- Clear outer panel for a robot-shaped toy. One goes in front of its circuit board and one behind, and the pair stands on the table.
- Datum: centre line x = 0, tabletop z = 0, in mm.
- Three posts at (0, 71.5) and (±26.9, 17.2) take M3 × 8 screws. At the rear, a 0.5 mm washer lies between panel and post. Each thread must grip at least 4.5 mm.
- Board to guard: head of radius 26.6 about (0, 59.1); hands out to x = ±34.8; lowest edge at z = 2.75.
- The front panel sits 8 mm from the board. Capacitors at (±19.8, 35.2) stand 5.4 mm high and must not be touched.
- Loads, inward: 100 N at (0, 40.3); 70 N on a hand at (±29, 46.3).
- Storage tray: 85 wide, 105 high.
- 10,000 a year; tooling must pay back within one year.

The panel has to be clear and stiff, with little spent on tooling. Laser-cut cast acrylic needs no mould, and a symmetric outline lets one piece serve front and rear.

The screw sets the greatest thickness: 8 − 0.5 − 4.5 = 3 mm. I use all of it. The chest load, on a strip from forehead to feet, gives 1,330 N mm. Over the 54 mm waist that is 1,330 / (54 × 3² / 6) = 16 MPa. The hand is worse, since it overhangs the posts: I estimate 32 MPa, and 1.5 mm of bending towards a capacitor that has 2.6 mm of room. That needs a test.

The head's radius is 28.6 mm and the hands reach 37.9 mm, so a bump there meets the panel before the board. Each foot has about 19 mm of level sole at z = 0. The three holes are 3.4 mm, a medium fit for M3. The foot holes keep 2.2 mm of wall to the edge, so their screws are only finger-tight.

The model, in build123d:

```python
"""Case plate, drawn lying flat: height above the tabletop, z in the brief, runs along the model's y, and the thickness along its z."""

from build123d import *

PLATE_T = 3  # 32 MPa when a hand is pinched with 70 N
PLATE_HEAD_R, PLATE_HEAD_Z = 28.6, 60.4
PLATE_CORNERS = [
    (PLATE_HEAD_R, 57.3, 1.5), (33.5, 52.7, 4.5), (37.9, 50.5, 5.5), (37.9, 43.4, 6.5), (32.1, 38.8, 9),  # arm and hand
    (27.2, 38.2, 2), (26.7, 29.2, 35), (28, 22.8, 6),  # flank
    (33.8, 13.5, 12), (34.2, 7.9, 5), (35.6, 3.9, 3), (31.4, 0, 4), (3.1, 0, 8.5),  # foot, with a level sole to stand on
    (1.7, 13, 1),  # notch between the legs
]
SIDES = (-1, 1)  # left and right, seen from the front
BROW_Z, FOOT_X, FOOT_Z = 71.5, 26.9, 17.2
POSTS = [(0, BROW_Z)] + [(side * FOOT_X, FOOT_Z) for side in SIDES]
PLATE_HOLE = 3.4


def both_halves(corners):
    return corners + [(-x, z, r) for x, z, r in reversed(corners)]


def figure(head_r, head_z, corners):
    """The seated figure's outline."""
    both = both_halves(corners)
    with BuildSketch() as outline:
        with BuildLine():
            CenterArc((0, head_z), head_r, 0, 180)
            FilletPolyline((head_r, head_z), *[(x, z) for x, z, _ in both], (-head_r, head_z), radius=[r for _, _, r in both])
        make_face()
    return outline.sketch


with BuildPart() as plate:
    extrude(figure(PLATE_HEAD_R, PLATE_HEAD_Z, PLATE_CORNERS), amount=PLATE_T, dir=(0, 0, 1))
    with Locations(*POSTS):
        Hole(PLATE_HOLE / 2)

result = plate.part
```
